Needed: 30,000 cylinders a year for a hand vacuum pump, removable by hand for cleaning and greasing. From the shoulder of the pump's neck, a 30.8 mm spigot stands 11 mm forward, with an outside thread of 32.2 mm crest, 3 mm pitch and 1.5 turns. A piston seal with a lip 28 mm across when free runs between 15 and 42 mm, and a 26.3 mm guide ring reaches 41 mm. The piston's front rim, 23 mm across, must be stopped at 51.5 mm, where a spring holds it with 10 N. The inlet is a rubber nozzle with a 10.4 mm waist, 1.7 mm long, a 12 mm bead behind it and a 13.5 mm shoulder at 54.5 mm. Inside, vacuum reaches 85 kPa.

A seal needs a smooth bore without a parting line, so the barrel is injection moulded in polypropylene on one polished core.

The bore is 26.7 mm at the front and opens at 0.55 degrees to about 27.5 mm, the least taper that I let the core have; the 28 mm lip stays pressed throughout. A chamfer opens the mouth to 28.5 mm, so the lip enters without folding. The wall is about 2.4 mm and the front 3 mm.

The collar's inside thread is low and round, 31.2 mm across its crest in a bore that draft has opened to about 32.7 mm there. It engages the neck by 0.5 mm a side and strips off the core with 1.5 / 31.2 = 4.8% stretch. Forty-eight shallow grooves give the fingers hold.

In front, a 10 mm hole squeezes the nozzle's waist over a 1.2 mm land, and a 0.5 mm chamfer leads the bead in. A recess behind it, about 13 mm across, houses the bead.

The model, in CadQuery:

```python
"""Barrel, with its front up. The shoulder of the pump's neck is at z = 13 (NECK_L)."""

from math import radians, tan
import cadquery as cq

DRAFT = 1  # degrees
BORE_DRAFT = 0.55  # degrees, of the bore that the seal runs in
NECK_L = 13
SHOULDER_CONE = 0.2  # draft of the shoulder that the barrel is screwed against
SPIGOT_END = 24
PUMP_PITCH = 3
PUMP_TURNS = 1.5
PUMP_THREAD_X = 15
PUMP_FORM = (0.5, 54, 0.7)  # low and round, so that the barrel rides off its core
BARREL_END, BARREL_TIP_D, BARREL_ROOT_D = 67.5, 31.5, 32.5
COLLAR_D, COLLAR_END, KNURL_L, KNURLS, KNURL_W, KNURL_DEPTH = 35.8, 26, 8, 48, 1.4, 0.45
BORE, BORE_END, COLLAR_BORE, COLLAR_THREAD_D = 26.7, 64.5, 32.4, 31.2
INLET_D, INLET_LAND, INLET_CHAMFER = 10, 1.7, 0.5
BEAD_D = 12


def section(*corners):
    """Half of a round piece's section, from corners (r, z) or (r, z, radius)."""
    points = [c[:2] for c in corners]
    sketch = cq.Sketch().polygon(points + points[:1])
    for r, z, radius in (c for c in corners if len(c) > 2):
        sketch = sketch.reset().vertices(cq.selectors.NearestToPointSelector((r, z, 0))).fillet(radius)
    return cq.Workplane("XZ").placeSketch(sketch.reset())


def taper(length, angle=DRAFT):
    return length * tan(radians(angle))


def ridge(root_d, crest_d, form, lead, angle):
    """So many degrees of a right-hand ridge from root_d to crest_d, outside or inside, with a rounded crest."""
    crest, flank, radius = form
    half = crest / 2 + taper(abs(crest_d - root_d) / 2, flank)
    profile = section((root_d / 2, -half), (crest_d / 2, -crest / 2, radius), (crest_d / 2, crest / 2, radius), (root_d / 2, half))
    return profile.sweep(cq.Wire.makeHelix(lead, lead * angle / 360, root_d / 2), isFrenet=True)


def thread(root_d, crest_d, form, pitch, turns, z):
    """A single-start thread from height z up, in half turns."""
    half_turn = ridge(root_d, crest_d, form, pitch, 180)
    return half_turn.newObject(
        [half_turn.val().moved(cq.Location((0, 0, z + k * pitch / 2), (0, 0, 1), 180 * k)) for k in range(round(2 * turns))]
    )


collar, step, land = COLLAR_D / 2, SPIGOT_END + 0.4, BARREL_END - INLET_LAND
mouth = BORE / 2 + taper(BORE_END - step, BORE_DRAFT)

barrel = section(
    (COLLAR_BORE / 2 + taper(step - NECK_L), NECK_L + SHOULDER_CONE * 0.6),
    (collar, NECK_L + SHOULDER_CONE * 0.1),
    (collar - taper(COLLAR_END - NECK_L), COLLAR_END, 0.5),
    (BARREL_ROOT_D / 2, COLLAR_END, 0.4),
    (BARREL_TIP_D / 2, BARREL_END, 3),
    (INLET_D / 2 + INLET_CHAMFER, BARREL_END),
    (INLET_D / 2, BARREL_END - INLET_CHAMFER),
    (INLET_D / 2, land),
    (BEAD_D / 2 + 0.4, land),
    (BEAD_D / 2 + 0.6, BORE_END),
    (BORE / 2, BORE_END, 0.6),
    (mouth, step + 1),
    (mouth + 0.5, step),
    (COLLAR_BORE / 2, step),
).revolve(360, (0, 0, 0), (0, 1, 0))

groove_l = KNURL_L + 0.5
groove = (
    cq.Workplane("XY", origin=(collar - KNURL_DEPTH + 0.5, 0, COLLAR_END - KNURL_L))
    .rect(1, KNURL_W)
    .workplane(offset=groove_l)
    .rect(1 + 2 * taper(groove_l), KNURL_W + 2 * taper(groove_l))
    .loft(ruled=True)
)
grooves = cq.Workplane("XY").polarArray(0, 0, 360, KNURLS).eachpoint(lambda loc: groove.val().moved(loc))

result = barrel.cut(grooves).union(
    thread(COLLAR_BORE + 0.45, COLLAR_THREAD_D, PUMP_FORM, PUMP_PITCH, PUMP_TURNS, PUMP_THREAD_X)
)
```
